- Closes the rear of a small work lamp on a drone and cools its LEDs.
- Datum: the lamp's axis, on the rear rim of its plastic housing; y up, z forward.
- Housing rim: a rounded outline from y = −41 to 38, up to 58 mm wide.
- Circuit board: its rear face is at z = 8. It has screw holes at y = ±25 on the centre line and must be pressed forward onto bosses in the housing, which take 2.9 mm screws from behind.
- LEDs at the board's centre give off up to about 3.6 W. A soft thermal pad behind them is 12 mm across and 1.25 mm thick, and works squeezed to 1 mm.
- Rotor wash passes over the outside; spray and dust too.
- 8,000 a year.

The heat starts in a 12 mm spot and has to reach the air outside, so the cover itself is the heat sink. Die-cast A380 gives plate, pedestal, posts and fins in one piece, and paint protects it.

The plate is 2 mm thick and follows the housing's rim. A pedestal 13 mm across rises 7 mm, which leaves exactly 1 mm for the squeezed pad. It is cored from behind by a 7 mm hole, so the metal there stays about 3 mm thick and does not sink or trap pores.

Two posts, 6.8 mm across and 8 mm high, press the board onto its bosses. The screws run through them in 3.7 mm holes, so the same two screws hold cover and board.

Outside are four upright fins, 2 mm thick, 3 mm high and 56 mm long, at a pitch of 10 mm. The middle pair stands either side of the centre line, so the screw heads fit between them. Fins and posts are drafted to leave the die.

The part in CadQuery (millimetres):

```python
"""Lamp back. The lamp's heat sink: a pedestal behind the LEDs, fins outside, and two posts that press the board onto the housing's bosses.

The brief's datum, on the lamp's axis at the housing's rear rim, lies here at y = -75, z = -17; the axes point the same way.
"""

import cadquery as cq

SIDES = (-1, 1)
DRAFT = 1


def mirrored(half):
    """The whole of an outline whose right half is given."""
    return [*half, *[(-x, y) for x, y in reversed(half)]]


LAMP_BOARD_HOLES = [(0, s * 25) for s in SIDES]
POD_FACE = mirrored([(17, -116), (29, -90), (27.5, -37)])
POD_BACK = -17
LAMP_Y = -75
LAMP_BOARD_Z = -9
LAMP_PAD_D = 12
LAMP_PAD_FITTED = 1
LAMP_FINS = 4
LAMP_FIN_PITCH = 10


def level(z):
    """A workplane on the lamp's axis at the given height."""
    return cq.Workplane("XY", origin=(0, LAMP_Y, z))


outline = (
    cq.Sketch()
    .polygon([*POD_FACE, POD_FACE[0]])
    .vertices("<Y")
    .fillet(12)
    .reset()
    .vertices("<X or >X")
    .fillet(30)
    .reset()
    .vertices(">Y")
    .fillet(4)
    .reset()
)

plate = cq.Workplane("XY", origin=(0, 0, POD_BACK)).placeSketch(outline).extrude(-2, taper=DRAFT)
posts = (
    level(POD_BACK)
    .pushPoints(LAMP_BOARD_HOLES)
    .circle(6.8 / 2)
    .extrude(LAMP_BOARD_Z - POD_BACK, taper=DRAFT)
)
pedestal = (
    level(POD_BACK)
    .circle((LAMP_PAD_D + 1) / 2)
    .extrude(LAMP_BOARD_Z - LAMP_PAD_FITTED - POD_BACK, taper=3)
)
fins = (
    level(POD_BACK - 2)
    .rarray(LAMP_FIN_PITCH, 1, LAMP_FINS, 1)
    .rect(2, 56)
    .extrude(-3, taper=4)
)
pocket = level(POD_BACK - 2).circle(7 / 2).extrude(6, taper=3)
holes = (
    level(LAMP_BOARD_Z)
    .pushPoints(LAMP_BOARD_HOLES)
    .circle(3.7 / 2)
    .extrude(-12, taper=1.5)
)

result = plate.union(posts).union(pedestal).union(fins).cut(pocket).cut(holes)
```
